- Moves the air in the front half of a small server fan: its share is 150 Pa, and the fan's whole flow of 12.6 l/s in free air, at 15,000 rpm.
- Heights run from the frame's rear face, z = 0. Air enters at z = 28 and flows toward z = 0. Rotation is anticlockwise seen from the mouth.
- Frame: bore radius 18.65 at z = 0, widening 0.6° toward the mouth; struts up to z = 4.7.
- Steel motor cup, held by this part: 20 mm outside, z = 8 to 22.2, outer corner radius 3. Its 1 mm end has a 4.4 mm centre hole; six 1.8 mm holes at radius 6 alternate with six 1.6 mm vents at radius 4.
- Shaft, held by this part: 1.99 mm, with a 2.6 mm knurled head from z = 21.1 to 23.1.
- Preload spring, 2.7 mm across, pushes up at z = 19.9 with 2 N.
- Fixed bearing tube ends at z = 19.5, 6.2 mm outside, 5.0 mm bore. It must catch the rotor under a 20 N push.
- Balanced by adding putty only.
- Air of -10 to 70 °C, V-0; 500,000 a year.

Cup and shaft have to run true with the blades, so I mould the impeller over both, in PBT-GF30 V0. Resin fills the cup's six 1.8 mm holes and carries the torque; it also closes round the shaft's knurled head.

Five blades span 65° each, 325° in all. None overlaps the next, so two mould halves part along the blades and pull straight off. The hub is drafted both ways from that line. Blades are 0.9 mm thick at the edges and 1.2 mm in the middle, with a rounded nose. Their tips, at radius 18.3, clear the bore by about 0.45 to 0.6 mm, and by more in the mouth.

Inside, a boss takes the spring at z = 19.9. It is 5.7 mm across at its end, so a pressed rotor lands on the tube's rim after 0.4 mm. Eight pockets in the nose, 3.1 mm deep, hold balancing putty. Six vents continue those of the cup and let air through to the motor.

CAD program (CadQuery, mm):

```python
"""Inlet impeller."""

import cadquery as cq
from math import copysign, cos, hypot, pi, radians, sin, tan

DRAFT = 0.6
SLOPE = tan(radians(DRAFT))
LENGTH = 28
FLOOR_Z = 2
BEARING_BORE = 2
BEARING_W = 2.5
TUBE_L = 17.5
TOP_SEAT = 5
SHAFT_D = BEARING_BORE - 0.01  # the inner rings slide, so that the spring preloads both bearings
SHIM_T = 0.2
CLIP_GROOVE_D = 1.5
CLIP_T = 0.4
CLIP_GROOVE_W = 0.45
SHAFT_Z, SHAFT_L, SHAFT_CHAMFER, SHAFT_HEAD_D, SHAFT_HEAD = 0.6, 22.5, 0.2, 2.6, 2
SPRING_L = 2.9
CLIP_AT = FLOOR_Z - SHIM_T - CLIP_T - SHAFT_Z
SPRING_Z = FLOOR_Z + TUBE_L - TOP_SEAT + BEARING_W
CUP_D, CUP_T, CUP_H, CUP_CORNER, ROTOR_Z = 20, 1, 14.2, 2, 8  # the wall carries the magnet's flux at 1.7 T
CUP_HOLE_D, STAKES, STAKE_D, STAKE_R = 4.4, 6, 1.8, 6
VENTS, VENT_D, VENT_R = 6, 1.6, 4  # through the well's floor: the fan's own pressure drives air through the stator
HUB_R, HUB_TOP, SHOULDER_Z, NOSE_R, NOSE_ROUND = 11.15, 26.3, 20.5, 9.8, 1.4
WELL_D, WELL_FLOOR, SHAFT_BOSS_D = 10, 1, 5.6
STOP_D = 5.8  # a pressed rotor lands with this boss on the bearing tube, clear of the board
POCKETS, POCKET_R, POCKET_WEB, POCKET_DEPTH = 8, (6.5, 8.2), 1.3, 3.1
TIP_R, BLADE_ROOT, BLADE_SKEW, CAMBER = 18.3, 8.6, 3.6, 0.5
BLADE_T, BLADE_EDGE, BLADE_NOSE, BLADE_LAND = 1.2, 0.9, 0.3, 0.45
INLET_BLADES = (5, 65, -7, (23.5, 25.4), (9.8, 11.4))
CUP_TOP = ROTOR_Z + CUP_H


def revolved(*points):
    """The solid swept by an (r, z) outline about z."""
    return cq.Workplane("XZ").polyline(points).close().revolve(360, (0, 0, 0), (0, 1, 0))


def ring(bore, outside, height):
    return revolved((bore / 2, 0), (outside / 2, 0), (outside / 2, height), (bore / 2, height))


def outline_on(plane, *points):
    """The closed outline through points given in the plane's own coordinates."""
    return cq.Wire.makePolygon([plane.toWorldCoords(p) for p in points], close=True)


def around(solid, count):
    """Copies of the solid, evenly spaced about z."""
    return [solid.moved(cq.Location((0, 0, 0), (0, 0, 1), k * 360 / count)) for k in range(count)]


def blade_plane(blades, k, s):
    """The upright plane through blade k at s, from 0 (leading edge) to 1 (trailing edge)."""
    count, span, first = blades[:3]
    angle = radians(first + k * 360 / count - span * s)
    normal = cq.Vector(sin(angle), -cos(angle), 0)
    return cq.Plane(normal * -BLADE_SKEW, cq.Vector(cos(angle), sin(angle), 0), normal)


def blade_line(blades, s, u):
    """Height of the camber surface, and half the blade's thickness along z, at u across that plane."""
    span, lead, trail = blades[1], blades[3], blades[4]
    root, tip = ((r * r - BLADE_SKEW ** 2) ** 0.5 for r in (HUB_R, TIP_R))
    start, end = (z[0] + (z[1] - z[0]) * (u - root) / (tip - root) for z in (lead, trail))
    slope = (end - start) * (1 - CAMBER + 2 * CAMBER * s) / (radians(span) * hypot(u, BLADE_SKEW))
    thickness = BLADE_EDGE + (BLADE_T - BLADE_EDGE) * sin(pi * s)
    return start + (end - start) * s * (1 - CAMBER + CAMBER * s), thickness * hypot(1, slope) / 2


def blade_set(blades):
    stations, across = [k / 8 for k in range(9)], (BLADE_ROOT, TIP_R)
    sections = []
    for s in stations:
        (z0, t0), (z1, t1) = (blade_line(blades, s, u) for u in across)
        sections.append(outline_on(blade_plane(blades, 0, s), (across[0], z0 - t0), (across[1], z1 - t1),
                                   (across[1], z1 + t1), (across[0], z0 + t0)))
    blade = cq.Workplane(obj=cq.Solid.makeLoft(sections))
    nose = blade.faces(cq.selectors.ParallelDirSelector(blade_plane(blades, 0, 0).zDir))
    blade = nose.edges().filter(lambda e: e.Length() > 2 * BLADE_T).fillet(BLADE_NOSE)

    edge, way = blade_plane(blades, 0, 1), copysign(1, z0 - blade_line(blades, 0, across[0])[0])
    root, tip = (edge.toWorldCoords((u, z + way * (t - BLADE_LAND))) for u, z, t in zip(across, (z0, z1), (t0, t1)))
    land = cq.Plane(root, tip - root, (tip - root).cross(edge.zDir) * way)
    kept = cq.Workplane(land).rect(4 * LENGTH, 4 * LENGTH).extrude(2 * LENGTH)
    blade = blade.intersect(kept)  # a land, not a feather, at the trailing edge
    blade = blade.intersect(cq.Workplane("XY").circle(TIP_R).extrude(LENGTH))
    return cq.Workplane("XY").newObject(around(blade.val(), blades[0]))


def under_blades(blades, reach, bottom):
    """All that lies under the blades' camber surfaces, and under the ramps that link them."""
    inner, land = BLADE_ROOT + 0.2, 0.01

    def section(k, s):
        return outline_on(blade_plane(blades, k, s), (inner, bottom), (reach, bottom),
                          *[(u, blade_line(blades, s, u)[0]) for u in (reach, inner)])

    pitch = [cq.Solid.makeLoft([section(0, (1 + 2 * land) * k / 8 - land) for k in range(9)]),
             cq.Solid.makeLoft([section(0, 1 + land), section(-1, -land)], True)]
    solids = [copy for solid in pitch for copy in around(solid, blades[0])]
    return cq.Workplane(obj=solids[0].fuse(*solids[1:]).clean())


def hub_waist():
    """Under the blades the hub is drafted toward its open end."""
    return revolved((0, ROTOR_Z), (HUB_R - SLOPE * (HUB_TOP - ROTOR_Z), ROTOR_Z), (HUB_R, HUB_TOP), (0, HUB_TOP))


def cup_outside():
    return (
        cq.Workplane("XY")
        .circle(CUP_D / 2)
        .extrude(CUP_H)
        .faces(">Z")
        .edges()
        .fillet(CUP_CORNER + CUP_T)
    )


def hub_outside():
    well_z = CUP_TOP + WELL_FLOOR
    outline = (
        cq.Sketch()
        .polygon([(0, ROTOR_Z), (HUB_R + SLOPE * (SHOULDER_Z - ROTOR_Z), ROTOR_Z), (HUB_R, SHOULDER_Z),
                  (NOSE_R, HUB_TOP), (0, HUB_TOP), (0, ROTOR_Z)])
        .vertices(cq.selectors.NearestToPointSelector((NOSE_R, HUB_TOP, 0)))
        .fillet(NOSE_ROUND)
        .reset()
        .vertices(cq.selectors.NearestToPointSelector((HUB_R, SHOULDER_Z, 0)))
        .fillet(HUB_R)
        .reset()
    )
    hub = cq.Workplane("XZ").placeSketch(outline).revolve(360, (0, 0, 0), (0, 1, 0))
    boss_top = SHAFT_Z + SHAFT_L + WELL_FLOOR
    well = revolved((0, HUB_TOP), (0, boss_top), (SHAFT_BOSS_D / 2 - 0.8, boss_top), (SHAFT_BOSS_D / 2, well_z),
                    (WELL_D / 2 - 0.1, well_z), (WELL_D / 2, HUB_TOP))
    pockets = (  # for balancing putty
        cq.Sketch()
        .circle(POCKET_R[1])
        .circle(POCKET_R[0], mode="s")
        .parray(POCKET_R[0], 0, 360, POCKETS)
        .rect(POCKET_R[0], POCKET_WEB, mode="s")
        .reset()
        .vertices()
        .fillet(0.3)
        .reset()
    )
    putty = cq.Workplane("XY", origin=(0, 0, HUB_TOP)).placeSketch(pockets).extrude(-POCKET_DEPTH, taper=1)
    return hub.cut(well).cut(putty)


def hub_inside():
    """The room inside the hub and its vents, less the shaft's boss and the stakes that key the hub to the cup."""
    boss_z, under_cup = SPRING_Z + SPRING_L, CUP_TOP - CUP_T
    boss = revolved((0, boss_z), (STOP_D / 2 - 0.05, boss_z), (STOP_D / 2, under_cup), (CUP_HOLE_D / 2, under_cup),
                    (CUP_HOLE_D / 2, CUP_TOP), (0, CUP_TOP))
    stakes = (
        cq.Workplane("XY", origin=(0, 0, under_cup))
        .polarArray(STAKE_R, 180 / STAKES, 360, STAKES)
        .circle(STAKE_D / 2)
        .extrude(CUP_T)
    )
    vents = (
        cq.Workplane("XY", origin=(0, 0, CUP_TOP - 1.5 * WELL_FLOOR))
        .polarArray(VENT_R, 0, 360, VENTS)
        .circle(VENT_D / 2)
        .extrude(3 * WELL_FLOOR)
    )
    return cup_outside().translate((0, 0, ROTOR_Z)).cut(boss).cut(stakes).union(vents)


def make_shaft():
    head = (  # knurled, anchors the shaft in the hub
        cq.Workplane("XY", origin=(0, 0, SHAFT_L - SHAFT_HEAD))
        .circle(SHAFT_HEAD_D / 2)
        .extrude(SHAFT_HEAD)
    )
    return (
        cq.Workplane("XY")
        .circle(SHAFT_D / 2)
        .extrude(SHAFT_L)
        .union(head)
        .faces("<Z or >Z")
        .edges()
        .chamfer(SHAFT_CHAMFER)
        .cut(ring(CLIP_GROOVE_D, SHAFT_D, CLIP_GROOVE_W).translate((0, 0, CLIP_AT)))
    )


blades = INLET_BLADES
under = under_blades(blades, HUB_R + 2, 0)

result = (
    hub_outside()
    .cut(under)
    .union(under.intersect(hub_waist()))
    .union(blade_set(blades))
    .cut(hub_inside())
    .cut(make_shaft().translate((0, 0, SHAFT_Z)))
)
```
